- Thrust wall inside a track frame. The screw that tensions the rubber belt pushes against it.
- Datum: the screw's axis, and the wall's front face.
- The frame's side plates have inner faces 75 mm to either side. The roof plate's underside is 109 mm above. All are weldable steel.
- The outer side plate has an opening for the spanners, 60 mm long and 100 mm high, with round ends. Its middle is level with the axis and 10 mm behind the front face.
- A track roller's tread reaches up to 40 mm below the axis, with its highest point 25 mm behind the front face. It turns and must not touch.
- The screw bears on the front face with a hexagon 30 mm across flats. Behind that, a 16 mm journal passes through and turns by hand. A bolt and a 23 mm washer clamp it from behind, and the journal's length is made to suit the wall.
- Thrust: up to 17 kN rearward when a stone runs into the belt.
- Soil and water get in.
- Ten a year.

The opening leaves the wall's outer edge free up to about 50 mm above the axis. So I treat the wall as a cantilever from the inner side plate, with 17 kN at 75 mm: 1280 N m. The screw sits near the lower edge, so I count only a band 33 mm to each side of the axis. The hole lies at the load, far from the inner plate where the moment peaks. At 20 mm thick that band sees about 290 MPa there, against 345 MPa for S355. At 12 mm it would see about 800 MPa and yield. The wall above the band also hangs on the roof and the outer plate; I leave that help out.

The plate is 150 × 142 mm. It reaches the roof, so it is welded along three edges, though on the outer one only for the 60 mm or so above the opening. The weld to the inner plate carries the bending, so it is a fillet on both faces. The lower edge ends 33 mm below the axis, which leaves 7 mm over the turning roller.

The only hole is 16.5 mm, so the 16 mm journal turns freely even with some coating in it. Laser cutting gives outline and hole in one step.

The model, in FreeCAD:

```python
"""Bulkhead."""

import FreeCAD as App
import Part
from FreeCAD import Vector

AXLE_Z = 205
FRAME_GAP = 150
FRAME_R = 125
ROOF_T = 8
BULKHEAD_Z = 172
BULKHEAD_T = 20
JOURNAL_HOLE = 16.5


def field(x0, x1, y0, y1, t):
    return Part.makeBox(x1 - x0, y1 - y0, t, Vector(x0, y0, 0))


def holes(shape, d, spots, t):
    for x, y in spots:
        shape = shape.cut(Part.makeCylinder(d / 2, t + 2, Vector(x, y, -1)))
    return shape


bulkhead = field(-FRAME_GAP / 2, FRAME_GAP / 2, BULKHEAD_Z - AXLE_Z, FRAME_R - 2 * ROOF_T, BULKHEAD_T)
bulkhead = holes(bulkhead, JOURNAL_HOLE, [(0, 0)], BULKHEAD_T)

result = bulkhead
Part.show(result)
```
